This part is the motor's housing in the drum of a robot arm's shoulder. Stations run outward along the axis from the reducer's fixed ring; mm.

- At 0 it clamps that ring (outside 70, inside 51.2). A 51 cup turns inside it, ending 0.2 short of 0. The rotor's shaft runs on into the cup, and a bearing on it, 18 across, reaches to 0.5.
- The joint housing's 70 bore reaches to 3.8 and must be sealed with an O-ring of 1 mm cord.
- Rotor bearings 12 × 18 × 4 at 2–6 and 8–12: the first fixed, the second sliding.
- Bonded stator 54 × 13.5 at 2.5–16. The rotor reaches over the bearings, with 28 inside.
- A brake plate, 70 across, seats at 16.5.
- A cap closes the end at 39. Its 70 spigot carries an O-ring, and it is screwed to the brake plate.
- Eight M3 screws on a 62 circle pass from brake plate to housing, at ±33.75° and every 45° on. Two cables, up to 2 thick, pass at ±11.25°.
- Drum diameter 72. A rubber pad, bonded to part of its outside at 5–25, takes the folded forearm. IP67, outdoors. 150 a year.

Bearings and stator must share one axis, or the rotor rubs in its 0.4 mm air gap. The spigot must share it too, or the reducer's drive runs off centre in its ring. So they are cut in one piece, turned from 7075; only the holes need the mill.

Both bearings sit in one central boss, 21 mm across, inside the hollow rotor. This costs no length. A lip stops the first bearing; the second slides in the same bore, so heat cannot load the pair.

The web that carries the boss is 1.5 mm thick. A recess 1 mm deep and 53 mm wide keeps it 1.2 mm clear of the turning cup, and 0.5 mm clear of the bearing inside the cup.

Round the stator the wall is about 9 mm thick. It takes the M3 screws and carries heat outward; blind 6 mm holes between the screws lighten it. Beyond the brake plate's seat the wall is only 1 mm, as it just covers the brake, takes the cap's spigot and backs the last 8.5 mm of the rubber pad.

The 4 mm spigot has the O-ring's groove at its middle. Its shoulder stays 0.2 mm off the housing, so the screws clamp the reducer's ring alone.

The model, in build123d:

```python
"""Shoulder motor can. z runs outward along the axis; the brief's station 0 lies at z = 37."""

import math
from types import SimpleNamespace
from build123d import *

BOND = 0.02  # play of the bearings in their bore, across, and of the spigot on each side
CLAMP_GAP = 0.2
LINK_X = -23
LINK_D = 35
SPIGOT_LONG = 28
GLUE = 0.1
SOCKET_WALL = 1.3
S_CAN = 37
S_WEB = 38
S_STATOR = 39.5
S_PLATE = 53.5
S_RIM = 76
SEAM_SPIGOT = 4
STATIC_GROOVE = (1.3, 0.8)
ROTOR_BEARING = (12, 18, 4)
ROTOR_BEARINGS = (39, 45)
ROTOR_BOSS = 21
SPLINE_HOLE = 3.5
HARNESS_HOLE = 7
BOLT_PITCH = 22.5
SPIGOT_BORE = 25
SHOULDER = SimpleNamespace(name="Shoulder", d=72, spline=70, thick=7.5, circle=62, cup=51, reach=21.5, boss=32, bore=16, out=24, screws=8, ratio=160,
                           bearing=(40, 51, 5), land=44, stator=54, rotor=36, brake=39, brake_circle=33)
ROOT_X = -75
CLEAR = {2: 2.4, 2.5: 2.9, 3: 3.4, 4: 4.5, 5: 5.5, 6: 6.6}  # ISO 273 medium
S_BOSS = ROTOR_BEARINGS[1] + ROTOR_BEARING[2] + 0.5


def polar(r, angle):
    return r * math.cos(math.radians(angle)), r * math.sin(math.radians(angle))


def ring(d, count, start=0):
    return [polar(d / 2, start + 360 * k / count) for k in range(count)]


def enclosed(edges):
    with BuildSketch(mode=Mode.PRIVATE) as face:
        add(Face(Wire(edges)))
    return face.sketch


def outline(*points):
    """A face through corners: (x, y) is sharp, (x, y, r) rounded, (x, y, -c) chamfered."""
    ends, edges = [], []
    for before, here, after in zip(points[-1:] + points[:-1], points, points[1:] + points[:1]):
        p, r = Vector(here[:2]), here[2] if len(here) > 2 else 0
        u, v = (Vector(before[:2]) - p).normalized(), (Vector(after[:2]) - p).normalized()
        half = math.radians(u.get_angle(v)) / 2
        back = r / math.tan(half) if r > 0 else -r
        ends.append((p + u * back, p + (u + v).normalized() * (r / math.sin(half) - r) if r > 0 else None, p + v * back))
    for (start, crown, end), following in zip(ends, ends[1:] + ends[:1]):
        if crown is not None:
            edges.append(Edge.make_three_point_arc(start, crown, end))
        elif (end - start).length > 1e-6:
            edges.append(Edge.make_line(start, end))
        if (following[0] - end).length > 1e-6:
            edges.append(Edge.make_line(end, following[0]))
    return enclosed(edges)


def rect(x0, x1, y0, y1, r=0):
    return outline((x0, y0, r), (x1, y0, r), (x1, y1, r), (x0, y1, r))


def circles(points, d):
    with BuildSketch(mode=Mode.PRIVATE) as face:
        with Locations(*points):
            Circle(d / 2)
    return face.sketch


def disc(d):
    return circles([(0, 0)], d)


def pad(face, z0, z1, on=Plane.XY, mode=Mode.ADD):
    extrude(on.offset(min(z0, z1)) * face, abs(z1 - z0), dir=on.z_dir, mode=mode)


def pocket(face, z0, z1, on=Plane.XY):
    pad(face, z0, z1, on, Mode.SUBTRACT)


def turned(*points, at=Location(), mode=Mode.ADD):
    """Revolves an outline of (radius, height) about z."""
    revolve(at * (Plane.XZ * outline(*points)), Axis(at.position, Plane(at).z_dir), mode=mode)


def holes(points, d, z0, z1, on=Plane.XY):
    pocket(circles(points, d), z0, z1, on)


def lead_in(points, d, z, way, size=0.5, on=Plane.XY):
    """A 45 degree chamfer at the mouth z of holes that run along way (1 or -1)."""
    for point in points:
        turned((0, 0), (d / 2 + size, 0), (d / 2, way * size), (0, way * size), at=on.location * Pos(*point, z), mode=Mode.SUBTRACT)


def spline_seat(joint):
    return S_CAN - joint.thick


def drum_screws(joint):
    if joint is SHOULDER:
        return [polar(joint.circle / 2, way * BOLT_PITCH * (2 * k + 1.5)) for way in (-1, 1) for k in range(4)]
    return ring(joint.circle, 8, BOLT_PITCH)


def harness_ways(joint):
    return [polar(joint.circle / 2, way * BOLT_PITCH / 2) for way in (1, -1)] * (joint is SHOULDER)


def spline_pins(joint):
    return [polar(joint.circle / 2, way * BOLT_PITCH * (4.5 if joint is SHOULDER else 4)) for way in (1, -1)]


def spare_places(joint, r):
    """Between the screws, where no pin or harness passes."""
    return [polar(r, BOLT_PITCH * k) for k in ((-6.5, -2.5, 2.5, 6.5) if joint is SHOULDER else (-6, -2, 2, 6, 8))]


def lug(joint, z0, z1, s):
    """A side spigot on a flat that stands 3 proud of the drum; the shoulder's can has none."""
    flat, d, bore = joint.d / 2 + 3, LINK_D - 2 * SOCKET_WALL - GLUE, SPIGOT_BORE / 2
    with BuildSketch(mode=Mode.PRIVATE) as plan:
        Circle(joint.d / 2)
        add(rect(0, flat, -LINK_D / 2, LINK_D / 2))
        fillet([v for v in plan.vertices() if 0 < v.X < flat - 1 and abs(v.Y) > 1], 4.2)
    pad(plan.sketch, z0, z1)
    turned((0, 0), (d / 2, 0), (d / 2, SPIGOT_LONG, -0.5), (bore, SPIGOT_LONG), (bore, 3), (0, 3), at=Plane.YZ.offset(flat).location * Pos(0, s))
    holes([(flat + SPIGOT_LONG / 2, 0)], 3.98, s - LINK_D / 2, s + LINK_D / 2)


def sealed_spigot(d, tip, root):
    """The outline, from its tip to its root, of a spigot that slides into a bore of this size; an O-ring's groove lies at its middle."""
    r, (wide, deep), middle, way = d / 2 - BOND, STATIC_GROOVE, (tip + root) / 2, math.copysign(0.5, root - tip)
    return (r, tip, -0.3), (r, middle - way * wide), (d / 2 - deep, middle - way * wide), (d / 2 - deep, middle + way * wide), (r, middle + way * wide), (r, root)


def motor_can(joint):
    """The boss in its middle holds both of the rotor's bearings: the near one is bonded against the lip, and the far one slides."""
    r, seat, stator_r = joint.d / 2, (ROTOR_BEARING[1] + BOND) / 2, (joint.stator + GLUE) / 2
    if joint is SHOULDER:
        turned((0, S_CAN), *sealed_spigot(joint.spline, S_CAN, S_CAN + SEAM_SPIGOT), (r, S_CAN + SEAM_SPIGOT), (r, S_RIM), (0, S_RIM))
        holes(harness_ways(joint), SPLINE_HOLE, S_CAN, S_PLATE)
        holes(spare_places(joint, joint.circle / 2 + 0.3) + spline_pins(joint), 6, S_CAN + SEAM_SPIGOT, S_PLATE)
    else:
        s, lip = LINK_X - ROOT_X, spline_seat(joint) - SEAM_SPIGOT + CLAMP_GAP
        pad(disc(joint.d), lip, S_RIM)
        lug(joint, s - LINK_D / 2, s + LINK_D / 2, s)
        holes([(0, 0)], joint.spline, lip, S_CAN)
        lead_in([(0, 0)], joint.spline, lip, 1, 0.4)
        holes([(0, s + 8)], HARNESS_HOLE, r - 3, r + 7, Plane.YZ)
        holes(spline_pins(joint), SPLINE_HOLE, S_CAN, S_PLATE)
        holes(spare_places(joint, joint.circle / 2 + 0.2), 4.5, S_STATOR, S_PLATE)
    turned((0, S_CAN), (joint.cup / 2 + 1, S_CAN), (joint.cup / 2 + 1, S_WEB), (seat - 0.8, S_WEB), (seat - 0.8, ROTOR_BEARINGS[0]), (seat, ROTOR_BEARINGS[0]), (seat, S_BOSS), (ROTOR_BOSS / 2, S_BOSS),
           (ROTOR_BOSS / 2, S_STATOR), (stator_r, S_STATOR), (stator_r, S_PLATE), (joint.spline / 2, S_PLATE), (joint.spline / 2, S_RIM), (0, S_RIM), mode=Mode.SUBTRACT)
    lead_in([(0, 0)], joint.spline, S_RIM, -1, 0.4)
    holes(drum_screws(joint), CLEAR[3], S_CAN, S_PLATE)


features = motor_can
joint = SHOULDER

with BuildPart() as piece:
    features(joint)

result = piece.part
```
